The signal lead of a servo motor leaves sideways through a small cover on top of the housing. The lead arrives finished, with its plug already on. Heights are from the housing's flat; distances run rearward from the cover's front.

- Plug: at x = 0, 10.85 mm back, standing 0.8 mm above the flat.
- Lead: 6.5 mm across, leaves toward +x, 6.5 mm back and 5.1 mm up. Its grommet has a 7.9 mm waist for a 1.6 mm wall, and 9.5 mm lips. Behind it sits a crimped sleeve with a flange 9.5 mm wide and 0.8 mm thick.
- Seal: 1.5 mm foam, to be squeezed to 1 mm.
- Screws: M2.5 x 8, at x = ±10.6, 15.2 mm back, threads 4.8 mm deep.
- Room: another cover stands 0.3 mm in front; 20 mm of height.
- Load: a 26 N pull on the lead, also push and twist.
- IP65, warm housing. 12,000 a year.

The finished lead cannot be threaded through a hole, so the side wall has a slot that is open downward, and the cover drops over grommet and lead. Such a shape leaves a mould easily. Glass-filled PBT keeps its form on a warm housing.

The grommet's lips reach 5.1 + 4.75 = 9.85 mm up. With 0.25 mm of play and a 1.6 mm roof, that makes the cover 11.7 mm high. Inside, 1 mm ribs form a cradle round the sleeve's flange. A pull bears through the grommet's lip on the wall, a push on the rear rib, and the flange's straight sides stop twist.

Two feet, 1 mm high, stand round the screws and run to the rear corners. They set the foam's squeeze, however hard the screws are driven. The heads sit in scallops 4 mm above the flat, which leaves 4 mm of screw in the thread. The rear shoulders slope.

CAD program (CadQuery, mm):

```python
"""Feedback outlet: the signal lead's cover.

z = 0 lies in its rim, 1 mm above the housing's flat; its front is at y = 0, and it reaches rearward along -y.
"""

import math
import cadquery as cq

DRAFT = 1
METRIC = {2.5: (0.45, 2.05, 2.9), 3: (0.5, 2.5, 3.4), 4: (0.7, 3.3, 4.5)}
GASKET_GAP = 1
OUTLET_WALL = 1.6
OUTLET_RIB = 1
FOOT_R = 2.3
OUTLET_W, OUTLET_SCREW_X, OUTLET_SEAT_H, NOTCH_R = 28.4, 10.6, 4, 2.7
POWER_H = 13
POWER_TOP_W = 21.6
FEEDBACK_AT, FEEDBACK_L, FEEDBACK_H, FEEDBACK_SCREW_AT = 86.3, 19, 11.7, 101.5
FEEDBACK_D, FEEDBACK_EXIT_H, FEEDBACK_EXIT_AT, FEEDBACK_GROMMET = 6.5, 5.1, 92.8, (7.9, 9.5)
GROMMET_LIP = 1
CRIMP_L, CRIMP_WALL, CRIMP_BITE, CRIMP_FLANGE_T, CRIMP_PLAY = 4, 0.5, 0.4, 0.8, 0.15
CRIMP_Z = -OUTLET_WALL - GROMMET_LIP  # from the outside of the wall
JACKET_END = CRIMP_Z - CRIMP_L - 1  # the jacket swells behind the crimp


def slope(angle):
    return math.tan(math.radians(angle))


def rounded_outline(corners):
    """A polygon of (x, y, corner radius)."""
    points = [c[:2] for c in corners]
    outline = cq.Sketch().polygon(points + points[:1])
    for x, y, radius in corners:
        corner = cq.selectors.NearestToPointSelector((x, y, 0))
        outline = outline.reset().vertices(corner).fillet(radius)
    return outline.reset()


def flared_block(at, wide, deep, height, angle, radius=0):
    """An upright block, centred on its foot, whose sides lean out by the angle."""
    levels = []
    for z in (0, height):
        grow = z * slope(angle)
        level = cq.Sketch().rect(wide + 2 * grow, deep + 2 * grow)
        if radius:
            level = level.vertices().fillet(radius + grow).reset()
        levels.append(level.moved(cq.Location((0, 0, z))))
    return cq.Workplane("XY", origin=at).placeSketch(*levels).loft()


def outlet_block(levels, length, inset=0):
    """A ruled block through (height, width) levels; front and rear lean in by the draft."""
    sections = [
        cq.Sketch()
        .rect(wide - 2 * inset, length - 2 * inset - 2 * height * slope(DRAFT))
        .moved(cq.Location((0, 0, height)))
        for height, wide in levels
    ]
    return cq.Workplane("XY", origin=(0, -length / 2, 0)).placeSketch(*sections).loft(ruled=True)


def screw_notches(y):
    """The scallops in which the two screw heads sit."""
    at = (OUTLET_SCREW_X + 5, y, OUTLET_SEAT_H - GASKET_GAP)
    notch = flared_block(at, 2 * (NOTCH_R + 5), 2 * NOTCH_R, POWER_H, 0.6, NOTCH_R - 0.4)
    return notch.mirror("YZ", union=True)


FEEDBACK_SCREW_Y = FEEDBACK_AT - FEEDBACK_SCREW_AT
FEEDBACK_LEVELS = [(0, OUTLET_W), (FEEDBACK_H - GASKET_GAP, OUTLET_W - 0.8)]
FEEDBACK_EXIT = (OUTLET_W / 2 - 0.15, FEEDBACK_AT - FEEDBACK_EXIT_AT, FEEDBACK_EXIT_H - GASKET_GAP)


def arch(wide, exit_at, offset=0):
    """Round about the lead, with drafted sides down to the outlet's rim."""
    r, drop = wide / 2, exit_at[2]
    foot = r + drop * slope(DRAFT)
    return (
        cq.Workplane("YZ", origin=exit_at)
        .workplane(offset=offset)
        .moveTo(r, 0)
        .threePointArc((0, r), (-r, 0))
        .lineTo(-foot, -drop)
        .lineTo(foot, -drop)
        .close()
    )


def exit_slot(exit_at, grommet):
    """The wall is open downward, so the outlet drops over a finished lead"""
    return arch(grommet[0], exit_at, 0.5).extrude(-OUTLET_WALL - 1)


def crimp_d(cable):
    return cable - 2 * CRIMP_BITE + 2 * CRIMP_WALL


def outlet_room(levels, length, screw_y, exit_at, cable, grommet):
    """The hollow of an outlet. Walls follow the scallops, and a cradle behind the exit traps the crimp's flange."""
    (h0, w0), (h1, w1) = levels[-2:]
    ceiling = (h1 - OUTLET_WALL, w1 + (w0 - w1) * OUTLET_WALL / (h1 - h0))
    wide, deep = grommet[1] + 2 * CRIMP_PLAY, CRIMP_FLANGE_T + CRIMP_PLAY + 0.1 - CRIMP_Z

    # the front wall and the scallop's wall close the cradle's sides
    cradle = flared_block(
        (exit_at[0] - deep - OUTLET_RIB / 2, exit_at[1], 0), OUTLET_RIB, wide + 2 * OUTLET_RIB, h1, DRAFT
    ).cut(arch(crimp_d(cable) + 2 * CRIMP_PLAY, exit_at).extrude(JACKET_END))

    scallop_walls = flared_block(
        (OUTLET_SCREW_X + 5, screw_y - 5, 0),
        2 * (NOTCH_R + 6.1),
        2 * (NOTCH_R + 6.1),
        POWER_H,
        DRAFT,
        NOTCH_R + 0.7,
    ).mirror("YZ", union=True)

    return outlet_block([*levels[:-1], ceiling], length, OUTLET_WALL).cut(scallop_walls).cut(cradle)


def outlet_feet(length, screw_y):
    """The two hard feet, from round each screw out to the rear corner."""
    inner, outer, front = OUTLET_SCREW_X - FOOT_R, OUTLET_W / 2, screw_y + FOOT_R
    levels = []
    for depth in (0, GASKET_GAP):
        d = depth * slope(DRAFT)
        outline = rounded_outline([
            (inner + d, front - d, FOOT_R - d),
            (inner + d, -length + d, 0.5 - d),
            (outer - d, -length + d, 0.9 - d),
            (outer - d, front - d, 0.5 - d),
        ])
        levels.append(outline.moved(cq.Location((0, 0, -depth))))
    return cq.Workplane("XY").placeSketch(*levels).loft().mirror("YZ", union=True)


def outlet(levels, length, screw_y, exit_at, cable, grommet):
    screw_holes = (
        cq.Workplane("XY", origin=(0, 0, -GASKET_GAP))
        .pushPoints([(OUTLET_SCREW_X, screw_y), (-OUTLET_SCREW_X, screw_y)])
        .circle(METRIC[2.5][2] / 2)
        .extrude(OUTLET_SEAT_H)
    )
    return (
        outlet_block(levels, length)
        .edges("not <Z")
        .fillet(0.8)
        .cut(outlet_room(levels, length, screw_y, exit_at, cable, grommet))
        .cut(screw_notches(screw_y))
        .union(outlet_feet(length, screw_y))
        .cut(screw_holes)
        .cut(exit_slot(exit_at, grommet))
    )


cover = outlet(FEEDBACK_LEVELS, FEEDBACK_L, FEEDBACK_SCREW_Y, FEEDBACK_EXIT, FEEDBACK_D, FEEDBACK_GROMMET)

# behind the screws its shoulders slope, like those of the cover in front
top = FEEDBACK_H - GASKET_GAP
shoulders = (
    cq.Workplane("XZ", origin=(0, FEEDBACK_SCREW_Y, 0))
    .polyline([(OUTLET_W / 2 + 0.2, OUTLET_SEAT_H), (OUTLET_W / 2 + 0.2, top + 0.5), (POWER_TOP_W / 2, top + 0.5)])
    .close()
    .extrude(6)
    .mirror("YZ", union=True)
)

result = cover.cut(shoulders)
```
